Two plain bearings let a shear's blade arm swing 25.5 degrees by hand on a fixed steel journal.
- Journal: 54.92 mm, ground. At its front shoulder it has a run-out for the grinding wheel, 0.3 deep, which ends 4.5 mm inside the hub's front face.
- Seat: a bore of 65 H7 through an iron hub 112 long, one bearing near each end. The front one sits 2 mm inside the face.
- Load: up to 5.4 kN radially on the front bearing, vertical. Thrust bearings at both hub ends take all side forces.
- Grease is pressed into the room between the two bearings, and has to get past them to the thrust bearings. That room should stay at least 30 long.
- Running play of a few hundredths after fitting, since it shows at the blades.
- 600 a year.

Slow swinging under grease suits tin bronze against ground steel, so I turn the bush from CuSn12 tube.

Length is the free choice. At 30, the front bush loses 2.5 mm to the journal's run-out and 1 mm to its rear chamfer. It bears over 26.5 mm, and 5.4 kN / (26.5 x 55) gives 3.7 MPa, which is low for this bronze. Two such bushes leave 50 mm between them for grease.

The outside is 65.06 for a press fit. That closes the bore by about 0.04, so I make it 55.00 and keep 0.04 of play on the journal.

A groove 4 wide and 1 deep is broached along the whole bore to let grease out to the thrust bearing. It goes to the side, away from the vertical load. All four edges have 1 mm chamfers, which lead the bush into its seat and the shaft into the bush.

The part in build123d (millimetres):

```python
"""Pivot bush."""

from build123d import *

JOURNAL_D = 55
BUSH_D, BUSH_L = 65, 30
BUSH_TIGHT = 0.06
GREASE_GROOVE_W, GREASE_GROOVE_DEEP = 4, 1
BELOW = (Align.CENTER, Align.CENTER, Align.MAX)


def block(xs, ys, zs, mode=Mode.ADD):
    with Locations((sum(xs) / 2, sum(ys) / 2, sum(zs) / 2)):
        Box(*(abs(b - a) for a, b in (xs, ys, zs)), mode=mode)


with BuildPart() as bush:
    Cylinder((BUSH_D + BUSH_TIGHT) / 2, BUSH_L, align=BELOW)
    Hole(JOURNAL_D / 2)
    chamfer(bush.edges().filter_by(GeomType.CIRCLE), 1)
    # A groove on the unloaded side leads the grease to the thrust bearing
    block((0, JOURNAL_D / 2 + GREASE_GROOVE_DEEP), (-GREASE_GROOVE_W / 2, GREASE_GROOVE_W / 2), (-BUSH_L, 0), Mode.SUBTRACT)

result = bush.part
```
